Please design the leaf of a crane cab's sliding door, 150 a year. x and z are from the middle of its outer face.

- It covers a doorway of 660 × 1,300 mm, centred on it, with 25 mm or more of overlap.
- It runs between two rails, 1,362 mm apart inside, in channels 36 mm wide, and slides 560 mm towards -x to open. Plastic glides 10 mm thick and 50 mm long go under its lower corners, centred 20 mm behind the outer face, each on two M6 screws 26 mm apart.
- A drop-bolt latch sits inside at x = 280, z = -420, on M6 screws 80 mm above and below. Its 12 mm bolt drops through the door's foot, 20 mm behind the face. An 8 mm stem with a 28 mm knob comes out through the leaf and lifts 14 mm. The latch is put in 45 mm too high, then lowered.
- A glued pane needs a 20 mm land. The operator looks out at seated height.
- A pull handle inside, a 12 mm bar standing 45 mm off the leaf, takes M6 screws 160 mm apart.

A flat sheet this tall would flap, and the glides need something to stand on. Folding the top and bottom edges inwards gives the glides their footing, but does not stiffen the leaf over its height: a push of 100 N at mid-height would still bow it by about 45 mm before the pane is glued in, as the window leaves only 80 mm of sheet at each side. So the two sides are folded inwards as well, 20 mm deep, with the corners notched. That brings the bow down to about 2 mm and adds 1 kg. The leaf is 3 mm S235, laser cut, folded and painted, and weighs about 17 kg.

It is 720 × 1,350 mm. That overlaps the doorway by 30 and 25 mm, and with the glides leaves 2 mm of play between the rails. The top and bottom flanges are 33 mm deep, to fit the 36 mm channel.

The lower flange has two screw holes for each glide and a 13 mm hole for the bolt. The corner notches reach only 8 mm behind the outer face, so the flange keeps its full length over the glides.

The window is 560 × 560 mm, centred 250 mm above the middle, with 50 mm corners. There is 80 mm of sheet at each side, ample for the pane's land.

The latch slot is 32 × 80 mm. The knob passes through its width, and its height allows the latch to go in high and drop into place.

The inner handle's screw holes are at x = 280, z = -230 and -70, under the window. Further out, at x = 320, its bar would stop 4 mm short of the doorway's edge when the door shuts, and crush the fingers round it. Here the bar stays 44 mm clear of the doorway's edges, with the door shut or open.

CAD program (OpenSCAD, mm):

```openscad
// Door.

$fn = 96;

SIDES = [-1, 1];  // the two signs of a pair about a middle
BEND = 1.5;  // inside radius of a fold, in thicknesses
FREE_6 = 6.6;  // clearance hole
CAB_T = 3;
WINDOW_R = 50;
DOOR_W = 720;
DOOR_H = 1350;
DOOR_DEPTH = 33;
SIDE_DEPTH = 20;  // of the folds along the sides
NOTCH = [10, 8, 15];  // width, depth and height, at each corner, where the folds would meet
DOOR_WINDOW = [560, 560, 250];
TRACK = 40;
STOP_Y = 26;
HANDLE = [12, 160, 45];
HANDLE_X = 280;  // the inner handle's; keeps the fingers round it clear of the doorway's edges
HANDLE_ZS = [-220, -150];  // middles of the outer and the inner handle
GLIDE = [50, 24, 10];
GLIDE_PITCH = 26;
LATCH_X = 280;
LATCH_Z = -420;
LATCH_D = 12;
LATCH_PITCH = 160;
eps = 0.01;  // overlap of the cutters

function pair(spot, half) = [for (s = SIDES) [spot[0], spot[1] + s * half]];

HANDLE_BOLTS = pair([HANDLE_X, HANDLE_ZS[1]], HANDLE[1] / 2);
LATCH_BOLTS = pair([LATCH_X, LATCH_Z], LATCH_PITCH / 2);
LATCH_Y = TRACK - STOP_Y - DOOR_DEPTH - 1;
GLIDE_XS = [for (s = SIDES) s * (DOOR_W - GLIDE[0]) / 2];
GLIDE_BOLTS = [for (x = GLIDE_XS, s = SIDES) x + s * GLIDE_PITCH / 2];

// A section from its open back at y = -over to its front at y = depth, with rounded front corners.
module section(width, depth, radius, over = 0) {
    hull() {
        translate([-width / 2, -over])
            square([width, depth - radius + over]);
        for (s = SIDES)
            translate([s * (width / 2 - radius), depth - radius])
                circle(r = radius);
    }
}

// A block across the door, from its open back, with rounded front edges.
module block(depth, height, radius, over = 0) {
    translate([0, -DOOR_DEPTH, 0])
        rotate([0, 90, 0])
            linear_extrude(height = DOOR_W + 2 * over, center = true)
                section(height, depth, radius, over);
}

// A block between the corner notches, from the back of the side folds, with rounded front edges.
module side_block(width, depth, radius, over = 0) {
    translate([0, -SIDE_DEPTH, 0])
        linear_extrude(height = DOOR_H - 2 * NOTCH[2] + 2 * over, center = true)
            section(width, depth, radius, over);
}

module opening(width, height, x = 0, z = 0, radius = WINDOW_R) {
    translate([x, 0, z])
        rotate([90, 0, 0])
            linear_extrude(height = 4 * CAB_T, center = true)
                offset(r = radius)
                    square([width - 2 * radius, height - 2 * radius], center = true);
}

// The flat side edges make way for the folds, which stop short of the corners and so leave the notches
module side_edges() {
    for (s = SIDES)
        translate([s * DOOR_W / 2, 0, 0])
            cube([2 * NOTCH[0], 2 * NOTCH[1], DOOR_H + 2 * eps], center = true);
}

module side_folds() {
    difference() {
        side_block(DOOR_W, SIDE_DEPTH, (BEND + 1) * CAB_T);
        side_block(DOOR_W - 2 * CAB_T, SIDE_DEPTH - CAB_T, BEND * CAB_T, eps);
    }
}

module front_bolts() {
    for (p = concat(HANDLE_BOLTS, LATCH_BOLTS))
        translate([p[0], eps, p[1]])
            rotate([90, 0, 0])
                cylinder(h = CAB_T + 2 * eps, d = FREE_6);
}

// A hole through the bottom fold
module bottom_hole(x, d) {
    translate([x, LATCH_Y, -DOOR_H / 2 - eps])
        cylinder(h = CAB_T + 2 * eps, d = d);
}

module latch_hole() {
    bottom_hole(LATCH_X, LATCH_D + 1);
}

module glide_bolts() {
    for (x = GLIDE_BOLTS)
        bottom_hole(x, FREE_6);
}

module door() {
    difference() {
        union() {
            difference() {
                block(DOOR_DEPTH, DOOR_H, (BEND + 1) * CAB_T);
                block(DOOR_DEPTH - CAB_T, DOOR_H - 2 * CAB_T, BEND * CAB_T, eps);
                side_edges();
            }
            side_folds();
        }
        opening(DOOR_WINDOW[0], DOOR_WINDOW[1], 0, DOOR_WINDOW[2]);
        opening(32, 80, LATCH_X, LATCH_Z + 24, 15);
        front_bolts();
        latch_hole();
        glide_bolts();
    }
}

door();
```
